A robotic mower senses a bump or a lift by a magnet in its floating shell, which stands over a fixed sensor. This part holds the magnet at the rear.

- The shell offers two plastic bosses, 6.7 mm across and 50 mm apart, cored for 2.9 mm screws. Their faces are 8 mm above the sensor's top.
- The magnet is a disc, 6 mm across and 3 mm thick. It belongs midway between the bosses, with 3 mm of air under it.
- The sensor's top is 23 mm long, along the line of the bosses. The shell moves 8 mm any level way and 10 mm up.
- Load: only the magnet's pull and small shocks. Damp air.
- 1,500 a year.

Of the 8 mm between boss and sensor, the magnet takes 3 and the air 3, which leaves 2 mm for the plate. I use mild steel, because steel behind a magnet strengthens the field on its free side. Aluminium or plastic would hold it as well but add nothing.

It is a flat laser-cut strip, 64 x 22 mm with 6 mm corners, and zinc plated against damp. The magnet is glued to the middle of its underside. Two 3.4 mm holes, 50 apart, take the screws. Their heads lie below the plate, but even after 8 mm of float they stay beyond the sensor's end, which is 11.5 from the middle.

The model, in build123d:

```python
"""Magnet plate. Holds the rear magnet under the shell."""

import math
from build123d import *

REAR_MAGNET_Y = -55
MAGNET_BOSSES = [(25, REAR_MAGNET_Y), (-25, REAR_MAGNET_Y)]
SHEET = 2


def outline(points):
    """A face through corners (u, v) or (u, v, radius)."""
    if sum(a[0] * b[1] - a[1] * b[0] for a, b in zip(points, [*points[1:], points[0]])) < 0:
        points = points[::-1]
    face = Face(Wire.make_polygon([p[:2] for p in points]))
    for u, v, *radius in points:
        if radius:
            face = face.fillet_2d(radius[0], [face.vertices().sort_by_distance((u, v, 0))[0]])
    return face


def slab(face, start, end, plane=Plane.XY, taper=0, mode=Mode.ADD):
    """Extrudes a face from one level of a plane to another; a taper narrows it on the way."""
    return extrude(plane.offset(start) * face, abs(end - start), dir=plane.z_dir * math.copysign(1, end - start), taper=taper, mode=mode)


def post(spots, diameter, start, end, plane=Plane.XY, taper=0, mode=Mode.ADD):
    """Round bosses or holes at the spots of a plane, from one level to another; the diameter holds at the end."""
    radius, length = diameter / 2, abs(end - start)
    way = plane.z_dir * math.copysign(1, start - end)
    seats = [Plane(plane.from_local_coords((u, v, end)), z_dir=way) for u, v in spots]
    foot = radius + length * math.tan(math.radians(taper))
    return add([Solid.make_cone(radius, foot, length, seat) if taper else Solid.make_cylinder(radius, length, seat) for seat in seats], mode=mode)


def holes(spots, diameter, start, end, plane=Plane.XY, taper=0):
    return post(spots, diameter, start, end, plane, taper, Mode.SUBTRACT)


def pad(width, length, radius=0, at=(0, 0)):
    """A rectangular face with rounded corners."""
    corner = (radius,) if radius else ()
    return outline([(at[0] + u * width / 2, at[1] + v * length / 2, *corner) for u, v in ((1, 1), (-1, 1), (-1, -1), (1, -1))])


with BuildPart() as plate:
    slab(pad(2 * MAGNET_BOSSES[0][0] + 14, 22, 6), -SHEET, 0)
    holes([(x, 0) for x, _ in MAGNET_BOSSES], 3.4, -SHEET, 0)

result = plate.part
```
